- The whole structure of a 72 g indoor racing quadcopter; it guards the propellers in bumps at 2 m/s. 5 a year.
- Datum: centre of the underside; x left, y to the tail, z up.
- Motors at (±26.5, ±26.5), base at z 11.3: three M1.4 threads on a 6.6 mm circle, one outward; a 2.4 mm clip below. Each lifts 0.57 N and hovers at 24,000 rpm.
- Propellers: 40 mm, tips at z 21.7 to 23.7.
- Two cells, 13.5 x 6.7 x 66, centred at z 4.85 and 13.35; they slide in from the tail, swell 0.5 and must stay put.
- Flight board grommets on the x and y axes, 18.03 out: 4.8 across, bore 2.5, z 20.9 to 23.9. The board's 2 mm slot starts 13.5 out, toward the front left motor.
- Camera carrier: lands at z 24.2 over each grommet, with 1.2 mm tapping screws reaching 5 mm down.
- Receiver's foam pad: 8 wide, at (0, 36, 23.9).

Ducts, hoops and springs in one piece would need a complicated mould, which five a year can't carry. PA12 powder prints them without supports.

Each duct has a 41.6 mm bore, 0.8 mm clear of the tips, and runs from z 19.3 to 26.3, past the blade tips at both ends. Its 0.8 mm wall flares into a lip. Four struts, 2.6 mm wide, fork into the duct and leave most of the air passage open. I estimate a rocking resonance just below hover speed, so the propellers must be well balanced.

Two hoops with openings of 13.9 x 7.2 mm guide each cell and leave room for swelling. An 11 mm wide tongue, printed along the layers so that it can bend, presses on each cell with about 2.5 N. That holds a cell in flight but not in a bump: at a friction of 0.3 on both faces it resists 1.5 N, while stopping an 11.8 g cell from 2 m/s within 3 mm takes 0.0118 x 2² / (2 x 0.003) = 8 N. So before each flight a 12 mm wide strip of strong tape goes along each side at z 3 to 15, from the nose ends of both cells, stuck to both hoops, to the cells' tail ends. Tape only pulls: its front length holds the cells in a nose-first bump, its rear length in a tail-first one. Friction leaves it 6.5 N a cell. Its shorter grip, behind the rear hoop, is 11 x 4 mm on each side of a cell, which makes 6.5 / (2 x 11 x 4) = 0.07 N/mm². If one hoop takes the pull of both cells on its two flanks, that is 2 x 6.5 / (2 x 5 x 12) = 0.11 N/mm². Strong tape on a clean face takes about 0.2 N/mm² for so short a pull. The strips are peeled off before a cell slides out for charging, and new ones go on for the next flight.

The posts have a 4.5 mm shoulder under the grommet and a 2.6 mm spigot through it, on which the carrier lands. Their 1 mm pilots are drilled 5.8 mm deep and end 1.7 mm above the upper cell. A 1 mm rib enters the board's slot.

CAD program (build123d, mm):

```python
"""Frame."""

import math
from build123d import *

MOTOR_PITCH = 53
ARM = math.hypot(MOTOR_PITCH, MOTOR_PITCH) / 2
DUCT_FOOT, DUCT_FLARE, RIM = 19.3, 24.6, 26.3
BORE_R, MOUTH_R, LIP_R = 20.8, 21.7, 22.4
DUCT_WALL, LIP_LAND = 0.8, 0.5
SEAT_R, SEAT_Z, SEAT_T = 5.4, 9.7, 1.6
SEAT_TOP = SEAT_Z + SEAT_T
SEAT_RELIEF_D, SEAT_HOLE_D = 3.2, 1.6
STRUT_W, BRANCH_W, FORK_R, FORK_ANGLE = 2.6, 1.7, 8.5, 13
SEAT_BLEND, DUCT_BLEND, CROTCH_R, STRUT_EDGE = 3, 2, 0.4, 0.5
STRUT_UNDER, STRUT_UNDER_R = [(6.4, SEAT_Z), (18.6, 17.7), (23, 20.4)], 6
STRUT_BACK, STRUT_BACK_R = [(6.5, SEAT_TOP), (17.4, 19.6), (23, 21.6)], 5.5
BRIDGE_AT, BRIDGE_R, BRIDGE_T, BRIDGE_FOOT, BRIDGE_ANGLE = 36, 20, 1.1, 20.3, 58
CELL_W = 13.5
CELL_H = 6.7
CELL_PLAY, CELL_SWELL = 0.4, 0.5  # room beside and above a cell
CRADLE_FLOOR, CELL_GAP = 1.5, 1.8
CRADLE_BAR = CELL_GAP - CELL_SWELL  # the shelf and the roof of a hoop
CELL_Z = (CRADLE_FLOOR + CELL_H / 2, CRADLE_FLOOR + CELL_GAP + 1.5 * CELL_H)
DECK = CELL_Z[1] + CELL_H / 2 + CELL_SWELL
HOOP_Y, HOOP_L, HOOP_W = 9.5, 5, 16.2
HOOP_SOLE_W, HOOP_BOW = 7, 1.3
TUNNEL_R, TUNNEL_MOUTH = 1.2, 0.3
TONGUE_W, TONGUE_PRELOAD = 11, 0.7  # a sprung tongue presses on each cell; it is drawn unbent
TONGUE_ROWS = [(0, CELL_SWELL, CELL_GAP), (10, -TONGUE_PRELOAD, 0.3), (11.5, -0.2, 0.6)]
RIB_T, RIB_H = 1, 3
BOARD_HOLES = 25.5  # the standard square of micro flight boards
POST_AT = math.hypot(BOARD_HOLES, BOARD_HOLES) / 2
POST_D, POST_TOP = 4.5, 20.9
SPIGOT_D = 2.6
SPIGOT_TOP = 24.2
POST_PILOT_D, POST_PILOT_L = 1, 5.8  # the hole is blind, so that no screw reaches a cell
BOARD_KEY_T = 1
BOARD_KEY_AT = 14
MOTOR_CIRCLE = 6.6
LEAD_IN = 0.15
UP = (Align.CENTER, Align.CENTER, Align.MIN)
FROM_X = (Align.MIN, Align.CENTER)
MOTOR_ANGLES = (135, 225, 315, 45)  # rear right, front right, front left, rear left


def polar(radius, angle):
    return radius * math.cos(math.radians(angle)), radius * math.sin(math.radians(angle))


def turned(*outline):
    """A solid of revolution about z from (radius, height) corners."""
    with BuildPart() as solid:
        with BuildSketch(Plane.XZ) as section:
            Polygon(*outline, align=None)
        revolve(section.sketch, Axis.Z)
    return solid.part


def duct_section():
    """The wall of a duct: a straight throat under a bell mouth with a flared lip."""
    foot_r = BORE_R + DUCT_WALL
    with BuildSketch() as section:
        with BuildLine():
            Polyline((BORE_R, DUCT_FLARE), (BORE_R, DUCT_FOOT), (foot_r, DUCT_FOOT), (foot_r, DUCT_FLARE), (LIP_R, RIM - LIP_LAND), (LIP_R, RIM), (MOUTH_R, RIM))
            TangentArc((BORE_R, DUCT_FLARE), (MOUTH_R, RIM), tangent=(0, 1))
        make_face()
    return section.sketch


def bridge_section():
    """The wall of a bridge, from the middle of its bow."""
    with BuildSketch() as section, Locations((BRIDGE_R, BRIDGE_FOOT)):
        Rectangle(BRIDGE_T, RIM - BRIDGE_FOOT, align=Align.MIN)
    return section.sketch


def bow(section, angle):
    """A section swept about z, as far to one side of +x as to the other."""
    with BuildPart() as wall:
        with BuildSketch(Plane.XZ.rotated((0, 0, -angle / 2))) as start:
            add(section)
        revolve(start.sketch, Axis.Z, angle)
    return wall.part


def strut_plan():
    """A seat and four struts, each of which parts into two curved branches; they flare into a ring in the duct's wall."""
    ring_r = BORE_R + DUCT_WALL / 4
    with BuildSketch() as strut:
        Rectangle(FORK_R, STRUT_W, align=FROM_X)
        for side in (1, -1):
            with BuildLine(mode=Mode.PRIVATE) as branch:
                TangentArc((FORK_R, side * (STRUT_W - BRANCH_W) / 2), polar(BORE_R + DUCT_WALL, side * FORK_ANGLE), tangent=(1, 0))
            SlotArc(branch.wire(), BRANCH_W)
        fillet(strut.vertices().filter_by(lambda v: abs(v.Y) < 0.01 and v.X > FORK_R + BRANCH_W), CROTCH_R)
    with BuildSketch() as plan:
        Circle(LIP_R + BRANCH_W)
        Circle(ring_r, mode=Mode.SUBTRACT)
        with PolarLocations(0, 4, 45):
            add(strut.sketch)
        Circle(SEAT_R)
        for radius, blend in ((SEAT_R, SEAT_BLEND), (ring_r, DUCT_BLEND)):
            fillet(plan.vertices().filter_by(lambda v: abs(math.hypot(v.X, v.Y) - radius) < 0.01), blend)
    return plan.sketch


def motor_seat():
    """The seat of one motor on its four forked struts; +x points away from the middle of the frame."""
    with BuildPart() as seat:
        with BuildSketch(Plane.XZ) as bowl:
            with BuildLine():
                under = FilletPolyline((0, SEAT_Z), *STRUT_UNDER, radius=STRUT_UNDER_R)
                back = FilletPolyline((0, SEAT_TOP), *STRUT_BACK, radius=STRUT_BACK_R)
                Line(under @ 0, back @ 0)
                Line(under @ 1, back @ 1)
            make_face()
        revolve(bowl.sketch, Axis.Z)
        extrude(strut_plan(), RIM, mode=Mode.INTERSECT)
        flanks = seat.faces().filter_by(lambda f: abs(f.normal_at().Z) < 0.001)
        fillet(flanks.edges().filter_by(lambda e: abs((e % 0.5).Z) < 0.99 and math.hypot((e @ 0.5).X, (e @ 0.5).Y) < LIP_R), STRUT_EDGE)
        Cylinder(BORE_R + DUCT_WALL - 0.1, RIM, align=UP, mode=Mode.INTERSECT)
        with Locations((0, 0, SEAT_TOP)):
            Hole(SEAT_RELIEF_D / 2, SEAT_T)
            with PolarLocations(MOTOR_CIRCLE / 2, 3):
                Hole(SEAT_HOLE_D / 2, SEAT_T)
    return seat.part


def rib_strips():
    """Middle, length and turn of the ribs: one through each board post, and two rails over the cradle."""
    rail_x = (HOOP_W - RIB_T) / 2
    return [(polar(POST_AT, a), HOOP_W, a + 90) for a in (0, 90, 180, 270)] + [((x, 0), 2 * POST_AT, 90) for x in (rail_x, -rail_x)]


def cradle_hoop():
    """One hoop of the cell cradle: a bowed sole, and two openings with a lead-in toward +y."""
    half = HOOP_L / 2
    with BuildPart() as hoop:
        with BuildSketch(Plane.XZ) as outline:
            top = DECK + CRADLE_BAR
            Polygon((HOOP_SOLE_W / 2, 0), (HOOP_W / 2, HOOP_BOW), (HOOP_W / 2, top), (-HOOP_W / 2, top), (-HOOP_W / 2, HOOP_BOW), (-HOOP_SOLE_W / 2, 0), align=None)
            fillet(outline.vertices().group_by(Axis.Y)[1], 2.4)
            fillet(outline.vertices().group_by(Axis.Y)[0], 12)
        extrude(amount=half, both=True)
        for z in CELL_Z:
            for y, ease in ((-half, 0), (half - 1, 0), (half, TUNNEL_MOUTH)):
                with BuildSketch(Plane.XZ.offset(-y)), Locations((0, z + (CELL_SWELL - ease) / 2)):
                    RectangleRounded(CELL_W + CELL_PLAY + 2 * ease, CELL_H + CELL_SWELL + ease, TUNNEL_R)
            loft(ruled=True, mode=Mode.SUBTRACT)
    return hoop.part


def tongue_places():
    """The roots of the two tongues, each on the top of its cell with +y along its reach: the rear hoop's shelf, and the front hoop's roof."""
    root = HOOP_Y - HOOP_L / 2
    return [Pos(0, root, CELL_Z[0] + CELL_H / 2) * Rot(0, 0, 180), Pos(0, -root, CELL_Z[1] + CELL_H / 2)]


def cradle_tongue():
    """A leaf spring whose rounded crest presses on the pouch."""
    rows = [(-1, *TONGUE_ROWS[0][1:]), *TONGUE_ROWS]
    with BuildPart() as tongue:
        with BuildSketch(Plane.YZ) as section:
            Polygon(*((y, low) for y, low, _ in rows), *((y, high) for y, _, high in reversed(rows)), align=None)
            fillet(section.vertices().sort_by(Axis.Y)[0], 1.5)
        extrude(section.sketch, TONGUE_W / 2, both=True)
    return tongue.part


def board_post():
    """A shoulder for the grommet, and a spigot through it."""
    r, spigot = POST_D / 2, SPIGOT_D / 2
    return turned((0, DECK), (r, DECK), (r, POST_TOP), (spigot, POST_TOP), (spigot, SPIGOT_TOP - LEAD_IN), (spigot - LEAD_IN, SPIGOT_TOP), (0, SPIGOT_TOP))


middle_r = BORE_R + DUCT_WALL / 2
with BuildPart() as gussets:
    with BuildSketch(Plane.XY.offset(DECK)):
        for middle, length, turn in rib_strips():
            with Locations(middle):
                Rectangle(length, RIB_T, turn)
    extrude(amount=DUCT_FLARE - DECK)
    with PolarLocations(ARM, 4, 45):
        Cylinder(LIP_R + 0.3, RIM, align=UP, mode=Mode.INTERSECT)
with BuildPart() as frame:
    # Four bridges tie the ducts outside, and ribs with gussets inside
    with PolarLocations(BRIDGE_AT + BRIDGE_R, 4):
        add(bow(bridge_section(), BRIDGE_ANGLE), rotation=(0, 0, 180))
    with BuildSketch(Plane.XY.offset(DECK)):
        for middle, length, turn in rib_strips():
            with Locations(middle):
                Rectangle(length, RIB_T, turn)
    extrude(amount=RIB_H)
    add(gussets.part)
    with BuildSketch(Plane.XY.offset(DUCT_FOOT).rotated((0, 0, MOTOR_ANGLES[2]))), Locations((BOARD_KEY_AT, 0)):
        Rectangle(ARM - BOARD_KEY_AT - BORE_R, BOARD_KEY_T, align=FROM_X)
    extrude(amount=DUCT_FLARE - DUCT_FOOT)
    # Cell cradle and board posts; tape along the hoops' flanks holds the cells in a bump
    with Locations((0, HOOP_Y), (0, -HOOP_Y)):
        add(cradle_hoop())
    with Locations(tongue_places()):
        add(cradle_tongue())
    with PolarLocations(POST_AT, 4):
        add(board_post())
    with Locations((0, 0, SPIGOT_TOP)), PolarLocations(POST_AT, 4):
        Hole(POST_PILOT_D / 2, POST_PILOT_L)
    # Ducts, with their air passages cleared, and the motor seats
    with PolarLocations(ARM, 4, 45):
        add(turned((0, DECK), (BORE_R, DECK), (BORE_R, DUCT_FOOT), (middle_r, DUCT_FOOT), (middle_r, DUCT_FLARE), ((MOUTH_R + LIP_R) / 2, RIM), (0, RIM)), mode=Mode.SUBTRACT)
        add(bow(duct_section(), 360))
        add(motor_seat())

result = frame.part
```
